Three small gears share the first reduction of each joint drive in a robot arm. With seven drives an arm, that makes 42,000 a year.

They run between a sun of 28 teeth and a fixed ring of 86, both of module 0.3 with a 25° pressure angle, on centres 8.55 mm from the axis. Each turns on a 692ZZ ball bearing, 6 mm outside and 3 mm wide, whose outer ring must stay put in the gear. The carrier's face is 0.3 mm away from the bearing.

In the hardest-worked joint the sun delivers 0.51 N m at peak, and the gear spins at about 2,250 rpm against its carrier. The drives reverse constantly, so play must be small, yet the teeth must never bind. They are greased for life and closed in.

Sun and ring leave one tooth count: (86 - 28) / 2 = 29. Three equally spaced gears can be assembled, since 86 + 28 divides by three.

The face is 3 mm wide, like the bearing, so nothing reaches toward the carrier. Each tooth contact carries 0.51 / 3 / 0.0042 = 40 N. That is a modest 40 / (3 × 0.3) = 44 MPa before the tooth's form factor. Wear matters more, so the gear is 16MnCr5, turned, hobbed and case-hardened. The case must stay shallow, about 0.06 mm, or such small teeth harden through.

The bore is honed to 5.99 mm after hardening and grips the bearing by 0.01 mm. Between bore and tooth roots 0.98 mm of rim remains. Both ends of the bore have a 0.2 mm lead-in for pressing. The teeth are thinned by 0.01 mm, which gives running play with little backlash.

CAD program (CadQuery, mm):

```python
"""Input planet."""

import math

import cadquery as cq

BORE_EDGE = 0.2
CUP_GRIP = 0.01
PRESSURE_ANGLE, BACKLASH = 25, 0.01  # off each wheel's teeth

module, count, width = 0.3, 29, 3
bearing = (2, 6, 3)  # 692ZZ: bore, outside and width
bore_r = (bearing[1] - CUP_GRIP) / 2


def polar(r, angle):
    return r * math.cos(math.radians(angle)), r * math.sin(math.radians(angle))


def involute(a):
    return math.tan(a) - a


def teeth(module, count, top=1):
    """The outline of an involute wheel with a tooth on +X, its tips top modules high."""
    pitch, angle = module * count / 2, math.radians(PRESSURE_ANGLE)
    base = pitch * math.cos(angle)
    low, high = pitch - 1.25 * module, pitch + top * module
    foot = low + 0.3 * module
    middle = (max(foot, base) + 2 * high) / 3 - (high - foot) / 5
    thick = module * math.pi / 2 - BACKLASH

    def half(r):
        return math.degrees(thick / (2 * pitch) + involute(angle) - involute(math.acos(min(base / r, 1))))

    wheel = cq.Workplane("XY").moveTo(*polar(foot, -half(foot)))
    for k in range(count):
        a = k * 360 / count
        wheel = (
            wheel.threePointArc(polar(middle, a - half(middle)), polar(high, a - half(high)))
            .lineTo(*polar(high, a + half(high)))
            .threePointArc(polar(middle, a + half(middle)), polar(foot, a + half(foot)))
            .threePointArc(
                polar(low, (k + 0.5) * 360 / count),
                polar(foot, (k + 1) * 360 / count - half(foot)),
            )
        )
    return wheel.close()


r, edge = bore_r, BORE_EDGE
bore = (
    cq.Workplane("XZ")
    .polyline([(0, 0), (r + edge, 0), (r, edge), (r, width - edge), (r + edge, width), (0, width)])
    .close()
    .revolve(360, (0, 0), (0, 1))
)

gear = teeth(module, count).extrude(width).cut(bore)

result = gear
```
